Turning a handwheel should raise or lower a cutting torch, and this pinion joins the two. Positions run along its axis from the middle of the torch's rack, toward the handwheel.

The rack is 8 mm wide, module 0.8, 20°, and its pitch line passes 5.84 mm from the pinion's axis. The holder gives a pocket 14 mm across from −12 to 5, then an 8 mm bearing bore from 5 to 20. A brake spring sits between 20 and the handwheel's hub at 37, and pulls the pinion against the pocket's floor with about 110 N. The handwheel has an 8 mm bore and a 3 mm pin at 44.

Torch and hoses weigh 18 N, and the holder's grip adds 25 N of drag. One turn should move about 35 mm. 600 a year; dusty and warm.

A travel of 35 mm a turn at module 0.8 means 14 teeth: π × 0.8 × 14 = 35.2 mm. So few teeth would be undercut at 20°, so they are shifted outward by 0.3 module. That also puts the pitch line at the given 5.84 mm.

The tip diameter is 13.3 mm, which passes into the 14 mm pocket. The teeth run from −11 to 5 and cover the whole rack.

Pinion and shaft are one piece of C45, turned and then hobbed, since a separate gear this small would have little metal left round a bore. The load on the teeth is only 43 × 5.6 = 240 N mm, so the steel stays unhardened and is blackened.

The step from teeth to shaft bears on the pocket's floor and is one of the brake's friction faces. The shaft is 7.95 mm up to 53, reaching 16 mm into the handwheel, with a 3 mm cross hole at 44.

The model, in CadQuery:

```python
"""Lift pinion."""

import math
import cadquery as cq

RUN = 0.05
LEAD = 0.4  # lead-in chamfer of shaft ends


def polar(r, angle):
    return r * math.cos(math.radians(angle)), r * math.sin(math.radians(angle))


BACKLASH = 0.06  # off each wheel, in modules
pitch_r = lambda gear: gear["module"] * (gear["teeth"] / 2 + gear["shift"])
tip_d = lambda gear: round(2 * (pitch_r(gear) + gear["module"]), 1)
HANDWHEEL_PIN = 7
LIFT_TEETH = dict(module=0.8, teeth=14, z0=-11, z1=5, shift=0.3)
SPRING_SEAT_Y = 20
BRAKE_SPRING = dict(wire=1.8, outer=13, active_coils=4, free_length=23, fitted_length=17)


def toothed(gear):
    """Involute teeth at 20 degrees; one stands on +x."""
    m, z, shift, pressure = gear["module"], gear["teeth"], gear["shift"], math.radians(20)
    r = m * z / 2
    base, root, out = r * math.cos(pressure), r + m * (shift - 1.25), tip_d(gear) / 2 + 0.05
    involute = lambda a: math.tan(a) - a
    half = lambda q: math.degrees((math.pi / 2 + 2 * shift * math.tan(pressure) - BACKLASH) / z + involute(pressure) - involute(math.acos(min(base / q, 1))))
    radii = [base + (out - base) * (k / 4) ** 1.5 for k in range(5)]
    profile = cq.Workplane("XY", origin=(0, 0, gear["z0"])).moveTo(*polar(root, -half(root)))
    for k in range(z):
        a, b = 360 * k / z, 360 * (k + 1) / z
        rising = [polar(q, a - half(q)) for q in radii]
        falling = [polar(q, a + half(q)) for q in reversed(radii)]
        profile = (
            profile.lineTo(*rising[0])
            .spline(rising[1:], includeCurrent=True)
            .lineTo(*falling[0])
            .spline(falling[1:], includeCurrent=True)
            .lineTo(*polar(root, a + half(root)))
            .lineTo(*polar(root, b - half(root)))
        )
    return profile.close().extrude(gear["z1"] - gear["z0"])


LIFT_WHEEL_Y = SPRING_SEAT_Y + BRAKE_SPRING["fitted_length"]

blank = (
    cq.Workplane("XY", origin=(0, 0, LIFT_TEETH["z0"]))
    .circle(tip_d(LIFT_TEETH) / 2)
    .extrude(LIFT_TEETH["z1"] - LIFT_TEETH["z0"])
    .edges("%CIRCLE")
    .chamfer(LEAD)
)
teeth = blank.intersect(toothed(LIFT_TEETH))

shaft = (
    cq.Workplane("XY", origin=(0, 0, LIFT_TEETH["z1"]))
    .circle((8 - RUN) / 2)
    .extrude(LIFT_WHEEL_Y + 16 - LIFT_TEETH["z1"])
    .faces(">Z")
    .edges()
    .chamfer(LEAD)
)

# The handwheel pin's hole right through the shaft
pin_hole = cq.Workplane("XZ", origin=(0, 0, LIFT_WHEEL_Y + HANDWHEEL_PIN)).circle(3 / 2).extrude(5, both=True)

result = teeth.union(shaft).cut(pin_hole)
```
